- Shell of a robot arm's largest joints: holds a drive module and carries the next unit at right angles. Datum: where module axis z and port axis x cross.
- Module: Ø142, enters at z −81.5 and seats at z −24; Ø121.5 beyond. Ten M5 screws reach 9.5 mm past the seat, radius 66, every 30° from 15°, except 75° and 255°.
- Next unit: spigot Ø121.99, from x 86 to 103.5; 16 radial M5 threads at x 93.75, every 22.5° from 11.25°; Ø4 dowel at radius 56, 5.6° from +z toward −y.
- Cap: Ø153, sloping up 16° toward the port, crossing the axis at z 62.5. M3 pillars at radius 66: z 74 at ±30°, 58 at ±90°, 42 at ±150°. Twelve ribs, 1.8 mm thick, locate it: they reach 4 mm below the rim at radius 71.85, 15° to each side of every pillar.
- Seam ring: rubber, its Ø146.4 spigot pressed 1.7 mm into the end at z −81.5.
- Wires pass from module to port.
- Peak torque 459 N m; tilting moment 459 N m, the peak torque of the large joint at right angles. Splashes, knocks.
- 1,000 a year.

At 1,000 a year a permanent die pays, so the housing is gravity die cast in A356. The hollow turns a corner, so a sand core forms it. Seats, rim and collar are then machined and the skin painted.

- The barrel is Ø153 over a Ø142.06 bore, a 5.5 mm wall round the module.
- A 13 mm ring at the seat gives the ten screws their thread.
- The port ends in a collar, bored Ø122 with a 9.5 mm wall. Screw heads sink 5.2 mm into it and leave 4.3 mm underneath.
- The collar's floor is 9 mm thick, with a Ø100 opening for wires. Its inner face comes within 1 mm of the barrel. Sand that thin would break, so floor and barrel are cast as one there.
- An 8 mm blend joins port and barrel.
- Inner bosses carry the six cap pillars.

CAD program (FreeCAD, mm):

```python
"""Shoulder housing."""

import math

import FreeCAD as App
import Part
from FreeCAD import Vector

GEAR_SLIP = 0.06
LEAD = 0.5  # lead-in chamfers
PITCH = {3: 0.5, 5: 0.8}
HEAD = {5: 8.5}  # ISO 4762
HEAD_PLAY = 0.5
STANDOFF_FLATS = {3: 5.5}
STUD = 5.5  # male end of a standoff
DOWEL_LENGTH, DOWEL_IN = 8, 4.5
HEAD_SUNK = 0.2
DOWEL_PLAY = 0.1  # clearance hole in the collar: the spigot centres the link, and the dowel only clocks it
GEAR_SCREWS = 12  # two of them hold the module together on the bench
BENCH_SCREWS = (2, 8)
SEAM_SEAT, SEAM_SEAT_DEPTH = 4, 2  # the seam ring's rebate in the shell's end: what it adds to the module's diameter, and its depth
SEAT_LEAD = 1  # leads the carrier and its boards into the shell's seat
BOSS_WIDTH, BOSS_LENGTH, BOSS_SPOT = 9, 14, 1
CORE_WEB = 5  # thinnest sand between a housing's barrel and its collar
POCKET_WALL = 2
RIB_REACH = 4
RIB_SPREAD = 15
RIB_SEAT = 0.5
RIB_SEAT_D = 8

# z runs from the side port's axis toward the cap, x toward the port
od, end_z, port_d, port_x, blend = 153, -81.5, 152.4, 89, 8
rim_z, rim_slant = 62.5, 16
cap_z, cap_tilt, cap_screw, cap_r, pocket_depth = 93, 6, 3, 66, 8
pillars = {30: 15, 90: 25, 150: 35}
wall, screw, flange, seat_ring, plate, motor_flange, motor_od = 5, 5, 15.5, 13, 4, 8.5, 121.5
boss_reach = 3.8
gear_d, gear_r, gear_length = 142, 66, 42

collar_od, collar_bore, collar_length = 141, 122, 14.5
sunk, ring, throat, line = 3, 9, 100, 4.75
collar_screw, collar_count, dowel, dowel_r = 5, 16, 4, 56

shoulder_z = end_z - 2 * line
face_z = shoulder_z - sunk
gear_z = face_z + flange
plate_z = gear_z + gear_length
motor_z = plate_z + plate
seat_z = motor_z + motor_flange
gear_bore, seat_bore, rib_r = gear_d + GEAR_SLIP, motor_od + 1.5, od / 2 - wall + RIB_SEAT

ORIGIN, X, Y, Z = Vector(0, 0, 0), Vector(1, 0, 0), Vector(0, 1, 0), Vector(0, 0, 1)


def tan(angle):
    return math.tan(math.radians(angle))


def polar(radius, angle, z=0):
    return Vector(radius * math.cos(math.radians(angle)), radius * math.sin(math.radians(angle)), z)


def spaced(count, phase=0.0):
    """Even angles, the first a share of a pitch from +x."""
    return [(k + phase) * 360 / count for k in range(count)]


def pos(point):
    return App.Placement(point, App.Rotation())


def rot(axis, angle):
    return App.Placement(ORIGIN, App.Rotation(axis, angle))


def axial(radius, angles, z, down=False):
    """Places on a circle, looking up or down."""
    return [rot(Z, a) * pos(Vector(radius, 0, z)) * rot(X, 180 if down else 0) for a in angles]


def radial(radius, angles, z):
    """Places on a circle, looking outward."""
    return [rot(Z, a) * pos(Vector(radius, 0, z)) * rot(Y, 90) for a in angles]


def turned(*corners):
    """Revolves a half section, given as (diameter, z) corners, about the z axis."""
    points = [Vector(d / 2, 0, z) for d, z in corners]
    return Part.Face(Part.makePolygon(points + points[:1])).revolve(ORIGIN, Z, 360)


def pilot_drill(d, depth):
    """Diameter and depth of the drill that goes before a tap."""
    core = d - PITCH[d]
    return round(core, 2 if core < 3 else 1), depth + 2.5 * PITCH[d]


def drilled(kind, places, hole_d, hole_depth):
    """Cutters for a pattern of holes, each with its drill's point."""
    d, depth = pilot_drill(hole_d, hole_depth) if kind == "tapped" else (hole_d, hole_depth)
    steps = [(hole_d, -hole_depth), (d, -hole_depth)] if d != hole_d else []
    point = 0 if kind == "flat" else d / 2 / tan(59)
    cutter = turned((0, 0.2), (hole_d, 0.2), *steps, (d, -depth), (0, -depth - point))
    return [cutter.transformed((place * rot(Z, 40)).toMatrix()) for place in places]


def port_place(x):
    """A collar's place on the x axis, looking along +x."""
    return App.Placement(Vector(x, 0, 0), App.Rotation(Vector(1, 0, 1), 180))


def add_collar(body):
    at = port_place(port_x).toMatrix()
    outside = turned((0, 0), (collar_od, 0), (collar_od, collar_length - LEAD),
                     (collar_od - 2 * LEAD, collar_length), (0, collar_length))
    inside = turned((0, -sunk - ring - 1), (throat, -sunk - ring - 1), (throat, -sunk), (collar_bore, -sunk),
                    (collar_bore, collar_length - LEAD), (collar_bore + 2 * LEAD, collar_length), (0, collar_length))
    return body.fuse(outside.transformed(at)).cut(inside.transformed(at))


def collar_holes():
    at = port_place(port_x)
    mouths = [at * place for place in radial(collar_od / 2, spaced(collar_count, 0.5), line)]
    dowels = [at * place for place in axial(dowel_r, spaced(collar_count, 0.25)[:1], -sunk)]
    return (drilled("flat", mouths, HEAD[collar_screw] + HEAD_PLAY, collar_screw + HEAD_SUNK)
            + drilled("plain", mouths, collar_screw + 0.3, (collar_od - collar_bore) / 2 + 1)
            + drilled("plain", dowels, dowel + DOWEL_PLAY, DOWEL_LENGTH - DOWEL_IN + 0.5))


def cap_fixings():
    """For each cap screw: its angle, the height at which its head bears, and the length of its pillar."""
    return [(side * angle, round(cap_z + polar(cap_r, angle).x * tan(cap_tilt) - pocket_depth), pillar)
            for angle, pillar in pillars.items() for side in (1, -1)]


def boss_tops():
    """For the boss under each pillar: its angle and the height of its top."""
    return [(angle, seat - POCKET_WALL - pillar + BOSS_SPOT) for angle, seat, pillar in cap_fixings()]


def rim_height(radius, angle):
    return rim_z + polar(radius, angle).x * tan(rim_slant)


def rib_angles():
    return [angle + side * RIB_SPREAD for angle, _, _ in cap_fixings() for side in (1, -1)]


def tee(barrel_d, port_d, blend, z0, z1, reach):
    """A barrel along z that flows into a port along x."""
    barrel = Part.makeCylinder(barrel_d / 2, 2 * barrel_d, Vector(0, 0, -barrel_d)).rotated(ORIGIN, Z, 180)
    port = Part.makeCylinder(port_d / 2, max(reach, barrel_d), ORIGIN, X)
    body = barrel.fuse(port).removeSplitter()
    body = body.makeFillet(blend, [e for e in body.Edges if not isinstance(e.Curve, (Part.Line, Part.Circle))])
    return body.common(Part.makeBox(reach + barrel_d, 2 * barrel_d, z1 - z0, Vector(-barrel_d, -barrel_d, z0)))


def shell_room(port_bore, reach):
    """The hollow of a shell, round the module's seat and the bosses for the cap"""
    room = tee(od - 2 * wall, port_bore, blend + wall, end_z - 30, cap_z + 20, reach)
    room = room.cut(turned((gear_bore, end_z - 30), (od - 1, end_z - 30), (od - 1, seat_z + seat_ring),
                           (seat_bore, seat_z + seat_ring), (seat_bore, seat_z), (gear_bore, seat_z)))
    inner = cap_r - boss_reach
    for angle, top in boss_tops():
        boss = Part.makeBox(od / 2 - wall / 2 - inner, BOSS_WIDTH, BOSS_LENGTH,
                            Vector(inner, -BOSS_WIDTH / 2, top - BOSS_LENGTH))
        corners = [e for e in boss.Edges
                   if abs(e.CenterOfMass.x - inner) < 0.001 and abs(e.CenterOfMass.y) > 1]
        room = room.cut(boss.makeFillet(3, corners).rotated(ORIGIN, Z, angle))
    return max(room.Solids, key=lambda s: s.Volume)


def gear_screw_angles(bench):
    return [a for k, a in enumerate(spaced(GEAR_SCREWS, 0.5)) if (k in BENCH_SCREWS) == bench]


def shell_holes():
    feet = [pos(polar(cap_r, angle, seat - POCKET_WALL - pillar)) for angle, seat, pillar in cap_fixings()]
    ribs = [pos(polar(rib_r - RIB_SEAT_D / 2, angle, round(rim_height(rib_r, angle)) + 3)) for angle in rib_angles()]
    return (drilled("tapped", axial(gear_r, gear_screw_angles(False), seat_z, down=True), screw, seat_ring + 2)
            + drilled("flat", [foot * pos(Vector(0, 0, 10)) for foot in feet], STANDOFF_FLATS[cap_screw] + 1.2, 10)
            + drilled("tapped", feet, cap_screw, STUD + 1.5)
            + drilled("flat", ribs, RIB_SEAT_D, RIB_REACH + 4))


def lead_in(d, z, size):
    """Chamfers the lower edge of a bore."""
    return Part.makeCone(d / 2 + size, d / 2 - size, 2 * size, Vector(0, 0, z))


def open_shell(body, room):
    """Hollows a shell, slants its rim, and cuts the seam ring's rebate, and the way and the lead-ins for the module."""
    body = body.cut(room)
    above = Part.makeBox(500, 500, 250, Vector(-250, -250, 0)).rotated(ORIGIN, Y, -rim_slant)
    body = body.cut(above.translated(Vector(0, 0, rim_z)))
    body = body.cut(Part.makeCylinder((gear_d + SEAM_SEAT) / 2, SEAM_SEAT_DEPTH, Vector(0, 0, end_z)))
    body = body.cut(lead_in(gear_d + SEAM_SEAT, end_z, LEAD))
    body = body.cut(lead_in(gear_bore, end_z + SEAM_SEAT_DEPTH, LEAD))
    return body.cut(lead_in(seat_bore, seat_z, SEAT_LEAD))


def housing_room():
    """Where the gear's barrel comes close to the collar's floor, the two are cast as one"""
    floor, barrel = port_x - sunk - ring, (od - 1) / 2
    width = 2 * math.sqrt(barrel ** 2 - (floor - CORE_WEB) ** 2)
    bridge = Part.makeBox(CORE_WEB, width, od / 2, Vector(floor - CORE_WEB, -width / 2, -od / 2))
    bridge = bridge.cut(Part.makeCylinder(throat / 2, CORE_WEB + 2, Vector(floor - CORE_WEB - 1, 0, 0), X))
    bridge = bridge.cut(Part.makeCylinder(barrel - 1, 2 * od, Vector(0, 0, -od)))
    return shell_room(port_d - 2 * wall, floor).cut(bridge)


shell = tee(od, port_d, blend, end_z, cap_z, port_x)
shell = add_collar(shell)
shell = open_shell(shell, housing_room())
shell = shell.cut(shell_holes() + collar_holes())

result = shell
Part.show(result)
```
